This part guides a compensator spool and a throttle on one axis and gives both their control edges. Measure from the body bore's shoulder, z = 0, outward.

The body's bore is 20 mm, with a 14 mm outlet chamber behind the shoulder. A 13.8x2.4 O-ring lies on the shoulder and must push the part against the housing's nose at z = 28.5. Inlet oil surrounds the part from z = 9 to 16. A second O-ring sits in the bore from z = 18.3 to 21, and the part is slid in past it.

The spool is 14.98 mm in diameter, and its flange rests on the outer end. Its four 3.5 mm holes, centred at z = 14.75 at rest, must be fully open there and shut after 3.5 mm outward. The throttle is 7.98 mm; its notches' tips lie at z = 3.2 when shut and move out 6 mm.

Oil: 35 L/min, 16 MPa, filtered to 25 µm. Quantity: 3,000 a year.

Sharp edges that must outlast fine dirt call for hardened 100Cr6. It is turned and cross-drilled soft, then hardened; the 15 and 8 mm bores are ground in one holding so that they stay in line. A run-out at the inner floor lets the wheel clear the corner.

The inner groove runs from z = 12.5 to 16.5. The spool's holes end exactly at its outer edge, so they shut after 3.5 mm. The floor at z = 4 is the throttle's edge and covers the notch tips by 0.8 mm when shut.

Six 3.5 mm holes feed the groove: 58 mm², or about 10 m/s at full flow. They sit in a waist of 19.2 mm with 20° ramps, which takes their edges past the bore's O-ring almost without contact during fitting.

A step at z = 1.85 squeezes the 2.4 mm shoulder ring by 23%, which presses the sleeve outward. A 13.85 mm spout centres that ring.

The part in build123d (millimetres):

```python
"""Guide sleeve."""

from math import radians, tan
from build123d import *

BOSS_Y = 64.5
BORE_D = 20
SHOULDER_Y = 24
OUTLET_D = 14
SLIP_PLAY = 0.05
FREE_PLAY = 0.15
EDGE = 0.3
NOSE_L = 12
SLEEVE_D, SLEEVE_L, SLEEVE_FLOOR = BORE_D - SLIP_PLAY, BOSS_Y - NOSE_L - SHOULDER_Y, 4
SPOOL_BORE, THROTTLE_BORE = 15, 8
SPOUT_D, SPOUT_Z, SEAL_FACE_Z = OUTLET_D - FREE_PLAY, -1.5, 1.85
UNDERCUT, UNDERCUT_W, ROOT_R = 0.6, 2, 0.8  # run-out for the grinding wheel
RUN_OUT = [(SPOOL_BORE, SLEEVE_FLOOR + 1.5 * UNDERCUT_W), (SPOOL_BORE + UNDERCUT, SLEEVE_FLOOR + UNDERCUT_W),
           (SPOOL_BORE + UNDERCUT, SLEEVE_FLOOR)]
FEED_D, FEED_Z, FEED_W, FEED_HOLE_D, FEED_HOLES = 17, 12.5, 4, 3.5, 6
WAIST_D, TIP_D, RAMP = 19.2, 18.9, 20  # the waist carries the holes past the O-ring in the bore
WAIST_RAMP, TIP_RAMP = [(SLEEVE_D - d) / 2 / tan(radians(RAMP)) for d in (WAIST_D, TIP_D)]


def slope(length, angle):
    return length * tan(radians(angle))


def half_section(*corners):
    """Half the section of a round piece, from (diameter, z) corners."""
    Polygon(*[(d / 2, z) for d, z in dict.fromkeys(corners)], align=None)


def corner(section, d, z):
    return section.vertices().sort_by_distance((d / 2, z))[0]


def drill(at, along, d, depth, point=180):
    """Cuts a hole that ends in the drill's point."""
    with BuildPart(mode=Mode.PRIVATE) as hole:
        with BuildSketch(Plane.XZ):
            half_section((0, 0), (d, 0), (d, depth), (0, depth + slope(d / 2, 90 - point / 2)))
        revolve(axis=Axis.Z)
    add(Plane(at, z_dir=along) * hole.part, mode=Mode.SUBTRACT)


def radial_ways(count):
    return [Vector(1, 0, 0).rotate(Axis.Z, k * 360 / count) for k in range(count)]


with BuildPart() as sleeve:
    with BuildSketch(Plane.XZ) as section:
        half_section(
            (THROTTLE_BORE, SPOUT_Z), (SPOUT_D - 2 * EDGE, SPOUT_Z), (SPOUT_D, SPOUT_Z + EDGE), (SPOUT_D, SEAL_FACE_Z),
            (TIP_D, SEAL_FACE_Z), (SLEEVE_D, SEAL_FACE_Z + TIP_RAMP), (SLEEVE_D, FEED_Z - WAIST_RAMP), (WAIST_D, FEED_Z),
            (WAIST_D, FEED_Z + FEED_W), (SLEEVE_D, FEED_Z + FEED_W + WAIST_RAMP),
            (SLEEVE_D, SLEEVE_L - EDGE), (SLEEVE_D - 2 * EDGE, SLEEVE_L), (SPOOL_BORE, SLEEVE_L),
            (SPOOL_BORE, FEED_Z + FEED_W), (FEED_D, FEED_Z + FEED_W), (FEED_D, FEED_Z), (SPOOL_BORE, FEED_Z),
            *RUN_OUT, (THROTTLE_BORE, SLEEVE_FLOOR))
        fillet([corner(section, *RUN_OUT[-1]), corner(section, SPOUT_D, SEAL_FACE_Z)], ROOT_R)
    revolve(axis=Axis.Z)
    for way in radial_ways(FEED_HOLES):
        drill((0, 0, FEED_Z + FEED_W / 2), way, FEED_HOLE_D, SLEEVE_D)

result = sleeve.part
```
